Inside a drive caddy's plastic front, a slider locks the handle. Its room is 20.3 wide, 13.6 high (13.2 at the front) and 21.2 deep; the datum is the room's left front corner, at mid-height. The front wall ends 17.7 to the right, where the handle begins. The handle's three teeth, spread over 11.4 of height, end 18.2 right, with front faces 2.2 back; they close from the front and tug forward with 30 N. A PC-ABS button moves 2.6 back: its shoulders end 1.2 back, and from 7.1 right its 45 degree ramp leads back to the right. A coil spring, 4 outside and of 0.4 wire, pushes to the right with its axis 7.9 back, its free end 7.7 right. A steel screen closes the room's rear. Its floor has troughs; the right one, from 11 right, stops 16 right over the front 4.8, which leaves a ledge there. The slider must clear the teeth at full push, and lasts 1,000 swaps; 300,000 a year.

Everything here slides, so I mould it in acetal, which runs well on PC-ABS and steel. It is 12.8 high, 0.2 to 0.4 clear above and below, and parted at mid-height with 0.6 degrees of draft each way.

The nose reaches 19.4 right, so it laps the teeth by 1.2. A 2.6 stroke leaves 1.4 clear. The nose is 1.6 thick and 11.6 high; 30 N acting 2.3 from its root gives 69 / 4.9 = 14 MPa. Its front corner is bevelled, so closing teeth push it aside.

A 45 degree ramp matches the button's, and a flat toe beside it stops the button after 2.6. A long foot runs along the screen with 0.15 clearance and keeps the slider square. A lug on the right rests on the room's wall and sets the locked position. The spring sits on a post 2.8 in diameter. Small lead-ins on the spine help it back onto the ledge at the front of the room's floor; they are on both edges, as the halves are alike.

The model, in CadQuery:

```python
"""Catch. A slider: a nose for the lever's teeth, a ramp and a stop for the button, a foot that runs on the screen, and a lug that rests on the room's wall.
x runs to the right, y to the rear and z up from mid-height; the room's left front corner is at x = -45.9, y = -21.8."""

from math import hypot, radians, tan
import cadquery as cq

SHEET_T = 0.6
DRAFT = 0.6
WALL = 1.5
PLAY = 0.2
FACE_Y, SEAT_Y, BACK_Y = -23.3, -18.5, -SHEET_T
INNER_Y = FACE_Y + WALL
SPLIT_X = -28.2
WELL_X = (-45.9, -25.6)
TIP_X = SPLIT_X + 0.5
TOOTH_Y = -19.6
BUTTON_WALL, STROKE = 1.2, 2.6
SHOULDER_Y = INNER_Y + BUTTON_WALL
RAMP, RAMP_X = tan(radians(45)), -38.8  # the ramp's slope to the button's travel, and where it leaves the shoulders
THROW = STROKE * RAMP
CATCH_H, CATCH_WALL, OVERLAP, HOOK_Y = 12.8, 1.8, 1.2, TOOTH_Y - 0.45
SPINE_X, NOSE_STEP = -31.2, 0.6
COIL_WIRE = 0.4
COIL_OD = 4
COIL_X, COIL_Y = (WELL_X[0] - 0.8, -38.2), -13.9


def between(u0, u1, v0, v1):
    return [(u0, v0), (u1, v0), (u1, v1), (u0, v1)]


def shape(corners, radius=0):
    outline = cq.Wire.makePolygon([cq.Vector(x, y, 0) for x, y in corners], close=True)
    return outline.fillet2D(radius, outline.Vertices()) if radius else outline


def prism(corners, height, radius=0, draft=DRAFT):
    """An outline raised from the XY plane; with draft it narrows toward the end."""
    start = shape(corners, radius)
    end = start.offset2D(-height * tan(radians(draft)), "intersection")[0].translate(cq.Vector(0, 0, height))
    return cq.Workplane(obj=cq.Solid.makeLoft([start, end], True))


def on_ramp(x):
    return x, SHOULDER_Y + (x - RAMP_X) / RAMP


back, nose, heel = SPINE_X + CATCH_WALL, TIP_X + OVERLAP, WELL_X[0] + THROW + 2 * PLAY
face, sole, toe = INNER_Y + 0.15, BACK_Y - 0.15, on_ramp(RAMP_X + THROW)
instep, inner, behind = sole - CATCH_WALL, COIL_X[1] + CATCH_WALL, CATCH_WALL * hypot(1, RAMP)
rest = WELL_X[1] - (BACK_Y - COIL_Y + 0.5) * tan(radians(DRAFT))

body = prism([(SPINE_X, face), (back, face), *between(back, rest, COIL_Y - CATCH_WALL / 2, COIL_Y + CATCH_WALL / 2),
              (back, instep), (rest - PLAY, instep), (rest - PLAY, sole), (heel, sole), (heel, instep),
              (COIL_X[1], instep), (COIL_X[1], toe[1]), toe, on_ramp(SPINE_X)], CATCH_H / 2, 0.4)
pocket = prism([(inner, instep), *[(x, on_ramp(x + behind)[1]) for x in (inner, SPINE_X)], (SPINE_X, instep)],
               CATCH_H / 2, 0.6, -DRAFT)

# A lead-in lifts the spine back onto the ledge at the front of the room's floor
lead_in = (
    cq.Workplane("XZ", origin=(0, INNER_Y, 0))
    .polyline([(back - NOSE_STEP, CATCH_H / 2), (back, CATCH_H / 2), (back, CATCH_H / 2 - NOSE_STEP)])
    .close()
    .extrude(INNER_Y - (SEAT_Y + WALL + 2 * PLAY))
)
hook = prism([(back - 1, face), (nose - 1.2, face), (nose, face + 1.2), (nose, HOOK_Y), (back - 1, HOOK_Y)],
             CATCH_H / 2 - NOSE_STEP)

# The spring's post
post = (
    cq.Workplane("YZ", origin=(COIL_X[1] + 1, COIL_Y, 0))
    .circle(COIL_OD / 2 - COIL_WIRE - PLAY)
    .extrude(-4)
    .faces("<X")
    .edges()
    .chamfer(0.5)
)

result = body.cut(pocket).cut(lead_in).union(hook).mirror("XY", union=True).union(post)
```
